- The outer side wall of a rear fender: it keeps mud and stones from flying sideways off the tyre, and meets brush first.
- It closes the open edge of a folded fender of 2 mm aluminium 5052, and is joined to it for good. From the fender's front foot that edge runs, in mm back and up, through 0/0, 6/72, 162/248 and 712/248 to 729/165. From there a separate mud flap carries the back on in the same line to 762/0. The bottom is open.
- The tyre's side comes to within 11 mm of the edge's plane. Outward, 10 mm are free.
- No set load, but it must not drum or dent when a hand or a branch leans on it.
- 120 a year, with no money for a full-size press die.

A flat panel of 762 x 248 mm, held in front, on top and along the upper part of its back, would drum if it were thin. Thickness would cure that at the cost of weight. Embossing helps a little in 1.5 mm sheet, but is no cure by itself, so a rod stiffens the free bottom edge; the whole panel weighs about 0.8 kg with it.

The pattern is groups of four bars, 28 x 2 mm and 1 mm high, on a 40 mm pitch. Neighbouring groups are turned by 90 degrees, so that the panel gains alike both ways. Along its bars a group is about twice as stiff as plain sheet, but such groups fill only a quarter of the panel each way, and plain lanes 10 mm wide run straight through between them. The whole gains about a fifth, as much as 0.1 mm more thickness would give. One small tool on the turret press, turned by its indexing station, makes the whole groups; where the slanted ends cut a group short, a single-bar tool makes the bars that are left. The same machine parts the outline; that replaces a full-size die.

The bars rise outward, so the tyre keeps its 11 mm. They stop short of the outline, which leaves a flat border for the weld.

The material is 5052-H32, like the fender, so the two weld together. The outline follows the fender's edge, runs on along the mud flap to its foot, and is straight along the bottom.

Left plain, that bottom edge is free over its 762 mm and too soft: 10 N at its middle bend it by about 4 mm, so it can drum, and a leaning hand can press it onto the tyre. So an 8 mm rod of 5052 is welded along the outside of this edge, on the flat border below the bars. That makes the edge about three times as stiff for 0.1 kg, and with the sheet it takes 9.5 of the 10 mm that are free. 10 N then bend it by about 1.3 mm, so it takes some 80 N to press it onto the tyre: a light hand no longer does, but a firm lean or a stout branch still can.

CAD program (build123d, mm):

```python
"""Fender skirt left.

x runs back, y up and z outward; the fender's front foot is at (379, 491), and its edge lies on z = 0.
"""

from build123d import *

FENDER_LINE = ((379, 491), (385, 563), (541, 739), (1091, 739), (1141, 491))
TREAD_PITCH, TREAD_BARS, TREAD_BAR, TREAD_STEP, TREAD_H, SKIRT_T = 40, 4, (28, 2), 8.5, 1, 1.5
BEAD_D, BEAD_INSET = 8, 2  # the rod on the bottom edge ends just inside the slanted ends
X, Y, Z = Vector(1, 0, 0), Vector(0, 1, 0), Vector(0, 0, 1)
SIDES = (-1, 1)


def plane(origin, z, x=None):
    """A plane through origin, square to z, with its x as near to the given one as it can be."""
    z = Vector(z).normalized()
    x = Vector(x) if x is not None else X if abs(z.X) < 0.9 else Y
    return Plane(Vector(origin), x - z * x.dot(z), z)


def drill(points, d, depth, on=Plane.XY):
    """Holes from a plane, along its normal."""
    add([Solid.make_cylinder(d / 2, abs(depth), plane(on.from_local_coords(tuple(p)), on.z_dir * depth)) for p in points], mode=Mode.SUBTRACT)


def through(a, b, c, inside):
    """The plane through three points, facing away from a point inside."""
    a = Vector(a)
    normal = (Vector(b) - a).cross(Vector(c) - a)
    return plane(a, normal if normal.dot(a - Vector(inside)) > 0 else -normal)


def across(a, b, inside):
    """The plane that runs across the vehicle through two (x, z) points."""
    return through((a[0], 0, a[1]), (b[0], 0, b[1]), (a[0], 1, a[1]), inside)


def tread_bars(field):
    """(x, y, upright) of each raised bar that lies whole in a field with straight edges."""
    (x0, x1), (y0, y1) = ((min(values), max(values)) for values in zip(*field))
    edges = [across(a, b, ((x0 + x1) / 2, 0, (y0 + y1) / 2)) for a, b in zip(field, field[1:] + field[:1])]
    bars = []
    for column in range(int((x1 - x0) / TREAD_PITCH)):
        for row in range(int((y1 - y0) / TREAD_PITCH)):
            upright = (column + row) % 2 == 1
            for k in range(TREAD_BARS):
                shift = (k - (TREAD_BARS - 1) / 2) * TREAD_STEP
                x, y = x0 + 22 + column * TREAD_PITCH + shift * upright, y0 + 23 + row * TREAD_PITCH + shift * (not upright)
                ends = [Vector(x, 0, y) + (Z if upright else X) * (s * TREAD_BAR[0] / 2) for s in SIDES]
                if all((p - e.origin).dot(e.z_dir) < -6 for p in ends for e in edges):
                    bars.append((x, y, upright))
    return bars


def treaded(corners, field, holes, hand):
    # The four-bar tread pattern is embossed into plain sheet
    (l, w), edge, bars = TREAD_BAR, [(hand * x, y) for x, y in corners], tread_bars(field)
    ring = lambda points, z: [Vector(*p, z) for p in points]
    walls = lambda a, b: [Face(Wire.make_polygon([a[k - 1], a[k], b[k], b[k - 1]])) for k in range(len(a))]
    faces = walls(ring(edge, 0), ring(edge, SKIRT_T))
    for z in (0, SKIRT_T):
        roots = []
        for x, y, upright in bars:
            a, b = (w / 2, l / 2) if upright else (l / 2, w / 2)
            foot, top = (ring([(hand * x + u * (a + g), y + v * (b + g)) for u, v in ((-1, -1), (1, -1), (1, 1), (-1, 1))], z + TREAD_H - g) for g in (TREAD_H, 0))
            faces += [*walls(foot, top), Face(Wire.make_polygon(top))]
            roots.append(Wire.make_polygon(foot))
        faces.append(Face(Wire.make_polygon(ring(edge, z)), roots))
    with BuildPart() as part:
        add(Solid(Shell(faces)), clean=False)
        if holes:
            drill([(hand * x, y) for x, y in holes], 6.6, SKIRT_T)
    return part.part


def edge_bead(x0, x1, y):
    """A rod along the sheet's outer face; its foot in the sheet stands for the weld."""
    r = BEAD_D / 2
    (a, b), (c, d) = ([Vector(x0, y + s * 0.6 * r, z) for s in SIDES] for z in (SKIRT_T / 2, SKIRT_T + 0.2 * r))
    top = Vector(x0, y, SKIRT_T + BEAD_D)
    section = Wire([Edge.make_line(c, a), Edge.make_line(a, b), Edge.make_line(b, d), Edge.make_three_point_arc(d, top, c)])
    add(Solid.extrude(Face(section), X * (x1 - x0)), clean=False)


SKIRT = (FENDER_LINE, FENDER_LINE, ())

panel = treaded(*SKIRT, 1)
(front, bottom), (back, _) = FENDER_LINE[0], FENDER_LINE[-1]
with BuildPart() as skirt:
    add(panel, clean=False)
    edge_bead(front + BEAD_INSET, back - BEAD_INSET, bottom + BEAD_D / 2)  # stiffens the free bottom edge

result = skirt.part
```
